Behind each of a robot's two charging contacts, a part must carry 15 A, and the pull of an M5 screw, through a plastic carrier to a cable's ring terminal. The carrier lies on the outside of a 3 mm metal panel; it is 12 mm thick under the contact and has a 10 mm hole, in line with a 24 mm hole in the panel, and the terminal must sit behind the panel without touching it. The contacts are outdoors and get wet, and 400 of these parts are needed a year.

Plastic creeps under a screw, and a loosened joint heats up. So the current and the clamping force both go through metal: a flanged sleeve turned from C360 brass, which cuts quickly, and nickel plated against the weather.

The 9.9 mm shank slides into the carrier's hole and is 12.2 mm long, 0.2 mm more than the plastic under the contact. A 12 mm shank, level with the seat, leaves nothing for tolerance: if the shank comes out short, or the carrier thick, the contact lands on the plastic first, and the plastic takes some or all of the screw's pull. The shank's length is held within 0.05 mm, and the carrier's designer is asked to hold the 12 mm there within 0.1 mm, so that the brass stands 0.05 to 0.35 mm proud. Flange sealant under the contact, kept off the brass, fills that gap against the rain. The 5.5 mm bore clears the M5 screw. The metal left is 53 mm², so 15 A is only 0.3 A/mm².

The flange is 15 mm across, which leaves 4.5 mm of air all round in the panel's hole. It is 6 mm thick, so the terminal on its back stands 3 mm clear of the panel. A small chamfer leads the shank in.

The part in CadQuery (millimetres):

```python
"""Contact sleeve. It carries the current and the screw's pull from the contact to the lead's lug, past the plastic."""

import cadquery as cq

CARRIER = (130, 40, 14)
CONTACT_SEAT = 2
SLEEVE_D = 10
SLEEVE_PROUD = 0.2  # keeps the contact off the plastic; the shank's length is held within 0.05
SLEEVE_FLANGE = (15, 6)
CLEAR = {2: 2.4, 3: 3.4, 4: 4.5, 5: 5.5, 6: 6.6, 8: 9}

bore, shank, flange, top = CLEAR[5] / 2, SLEEVE_D / 2 - 0.05, SLEEVE_FLANGE[0] / 2, CARRIER[2] - CONTACT_SEAT + SLEEVE_PROUD

# Radius and height, to be turned about z.
result = (
    cq.Workplane("XZ")
    .polyline([
        (bore, -SLEEVE_FLANGE[1]),
        (flange, -SLEEVE_FLANGE[1]),
        (flange, 0),
        (shank, 0),
        (shank, top - 0.4),
        (shank - 0.4, top),
        (bore, top),
    ])
    .close()
    .revolve(360, (0, 0, 0), (0, 1, 0))
)
```
